An omni wheel of 60 mm carries a row of five rollers in its outer side. This cover closes that row. A second row of five lies 14.2 mm further in, turned by 36 degrees, so that its rollers meet the floor between those of the first. Heights are from its seat on the wheel's body, positive outward.

- The roller pins, 2 mm across and 24 mm long, lie half sunk in the seat plane on a 23.3 mm radius, every 72 degrees.
- The rollers are up to 13.4 mm across and 18.6 mm long. They must turn freely and meet the floor before this part does.
- The body has a central bore of 7.4 mm.
- M2 x 6 pan head screws, heads 4 mm across and 1.6 mm high, sit midway between the rollers on a 24.6 mm radius. Their nuts fill the space from -1.7 to -3.3 mm.
- A roller carries up to 4.7 N.
- Room: 8 mm outward, 29.5 mm in radius.
- Quantity: 8,000 a year.

The cover has to trap five pins and still leave the rollers open, which makes it a five-armed star. Moulded PA6 suits the number and takes knocks at the arm tips.

Half grooves of 2.1 mm in the seat hold the pins. The windows are 19 mm wide, and their curved floor stays about 0.5 mm from the barrel. A 7.2 mm pilot, 1.5 mm long, centres the plate in the body.

The outside is 7.1 mm high and flat to a 12.5 mm radius. From there it falls to 1.7 mm at the rim, which ends at 28.7 mm. Rubber therefore stands proud of the arm tips both sideways and toward the floor.

The screw heads seat 2.3 mm up in 4.3 mm pockets. With the nut ending at -3.3 mm, 0.4 mm of thread passes through it. Five pockets from the hidden side core the middle to 1.8 mm walls with 1 mm ribs, and leave a ring of 1.3 to 1.5 mm round the centre hole. There is a 4.6 mm hole in the centre.

The model, in CadQuery:

```python
"""Outer plate."""

import math
import cadquery as cq

WHEEL_D = 60
DRAFT = 1
ROOT_R, LEAD_IN = 0.45, 0.4
ROLLERS = 5  # in each of the two rows
ROLLER_STEP = 360 / ROLLERS
ROLLER_D = 13.4
RIM_R, RIM_HALF, RIM_EDGE_R = 28.7, 1.7, 0.5
PLATE_T, PLATE_FLAT_R = 7.1, 12.5  # the rows lie twice this thickness apart
WINDOW_W, WINDOW_FLOOR, WINDOW_CORNER, WINDOW_CORNER_R = 19, 16.1, 17.5, 0.3
CENTRE_HOLE_D, CENTRE_EDGE_R = 4.6, 0.3
SCREW_R, SCREW_SEAT, M2_CLEAR, HEAD_POCKET_D = 24.6, 2.3, 2.3, 4.3
GROOVE_D, GROOVE_L = 2.1, 24.4
WALL = 1.8
RIB_T = 1
POCKET_R = 20.6
POCKET_CORNER_R = 0.8
PILOT_D, PILOT_H, PILOT_PLAY = 7.2, 1.5, 0.2  # centres the plate in the body
PIN_R = (WHEEL_D - ROLLER_D) / 2
PLATE_RING_R = (PILOT_D + PILOT_PLAY) / 2


def drafted(outline):
    """A prism on z = 0 whose walls lean by the draft; outline(inset) gives its section."""
    height = PLATE_T + 1
    inset = height * math.tan(math.radians(DRAFT))
    top = outline(inset).moved(cq.Location((0, 0, height)))
    return cq.Workplane(obj=cq.Solid.makeLoft([outline(0), top], True))


def window_outline(inset=0):
    """A roller window, widened by inset."""
    sagitta = WINDOW_CORNER - WINDOW_FLOOR
    floor_r = ((WINDOW_W / 2) ** 2 + sagitta**2) / (2 * sagitta)
    half = WINDOW_W / 2 + inset
    corner = WINDOW_FLOOR + floor_r - math.sqrt((floor_r + inset) ** 2 - half**2)
    wire = (
        cq.Workplane("XY")
        .moveTo(corner, half)
        .lineTo(WHEEL_D, half)
        .lineTo(WHEEL_D, -half)
        .lineTo(corner, -half)
        .threePointArc((WINDOW_FLOOR - inset, 0), (corner, half))
        .close()
        .val()
    )
    window = cq.Face.makeFromWires(wire)
    corners = [v for v in window.Vertices() if v.X < corner + 0.01]
    return window.fillet2D(WINDOW_CORNER_R + inset, corners).outerWire()


def pocket_outline(inset=0):
    """One pocket between the hub ring, two ribs and two window walls, narrowed by inset."""
    window = window_outline(WALL + inset)
    half = RIB_T / 2 + inset
    rib = cq.Wire.makePolygon(
        [cq.Vector(0, -half), cq.Vector(RIM_R, -half), cq.Vector(RIM_R, half), cq.Vector(0, half)],
        close=True,
    )
    mouths = cq.Sketch().circle(POCKET_R - inset).circle(PLATE_RING_R + inset, mode="s")
    for i in range(ROLLERS):
        turn = cq.Location((0, 0, 0), (0, 0, 1), (i + 0.5) * ROLLER_STEP)
        mouths = mouths.face(window.moved(turn), mode="s").face(rib.moved(turn), mode="s")
    mouth = mouths.faces(">Y").val()
    corners = [
        v for v in mouth.Vertices()
        if not WINDOW_FLOOR < math.hypot(v.X, v.Y) < POCKET_R - inset - 0.01
    ]
    return mouth.fillet2D(POCKET_CORNER_R - inset, corners).outerWire()


def floor_edge(edge):
    """True where a pocket's side wall meets its floor."""
    middle = edge.positionAt(0.5)
    crown_start = abs(math.hypot(middle.x, middle.y) - PLATE_FLAT_R) < 0.01
    return edge.BoundingBox().zmin > 1 and not crown_start


def dome(wall):
    """A plate's outside, flat in the middle and crowned toward the rim, less a wall."""
    rim = (RIM_R - RIM_HALF * math.tan(math.radians(DRAFT)), RIM_HALF)
    return (
        cq.Workplane("XZ")
        .moveTo(RIM_R, 0)
        .lineTo(RIM_R, -PLATE_T)
        .lineTo(0, -PLATE_T)
        .lineTo(0, PLATE_T)
        .lineTo(PLATE_FLAT_R, PLATE_T)
        .tangentArcPoint(rim, relative=False)
        .close()
        .revolve(360, (0, 0, 0), (0, 1, 0))
        .edges(cq.selectors.NearestToPointSelector((0, 0, RIM_HALF)))
        .fillet(RIM_EDGE_R)
        .translate((0, 0, -wall))
    )


def taper_bore(diameter, z0, z1):
    """A cored hole of that diameter at z0, which widens toward z1 by half the draft."""
    wide = diameter / 2 + abs(z1 - z0) * math.tan(math.radians(DRAFT / 2))
    return cq.Workplane(
        obj=cq.Solid.makeCone(
            diameter / 2, wide, abs(z1 - z0), cq.Vector(0, 0, z0), cq.Vector(0, 0, z1 - z0)
        )
    )


window = drafted(window_outline)
pocket = drafted(pocket_outline).intersect(dome(WALL)).edges().filter(floor_edge).fillet(ROOT_R)
groove = (
    cq.Workplane("XZ", origin=(PIN_R, 0, 0)).circle(GROOVE_D / 2).extrude(GROOVE_L / 2, both=True)
)

# The crowned star, cored from its hidden side, with its pin grooves
plate = cq.Workplane("XY").circle(RIM_R + 1).extrude(PLATE_T + 1).intersect(dome(0))
for i in range(ROLLERS):
    between = (i + 0.5) * ROLLER_STEP
    plate = (
        plate.cut(window.rotate((0, 0, 0), (0, 0, 1), between))
        .cut(pocket.rotate((0, 0, 0), (0, 0, 1), i * ROLLER_STEP))
        .cut(groove.rotate((0, 0, 0), (0, 0, 1), between))
    )

# Pilot and centre hole
pilot = cq.Workplane("XY").circle(PILOT_D / 2).extrude(-PILOT_H)
plate = plate.union(pilot).faces("<Z").edges().chamfer(LEAD_IN)
plate = plate.cut(taper_bore(CENTRE_HOLE_D, PLATE_T, -PILOT_H))

# Sunk screw holes
screws = (
    cq.Workplane("XY").polarArray(SCREW_R, 0, 360, ROLLERS).circle(M2_CLEAR / 2).extrude(SCREW_SEAT)
)
heads = (
    cq.Workplane("XY", origin=(0, 0, SCREW_SEAT))
    .polarArray(SCREW_R, 0, 360, ROLLERS)
    .circle(HEAD_POCKET_D / 2)
    .extrude(PLATE_T)
)
plate = plate.cut(screws).cut(heads)

result = (
    plate.faces(">Z").edges(cq.selectors.RadiusNthSelector(0)).fillet(CENTRE_EDGE_R)
)
```
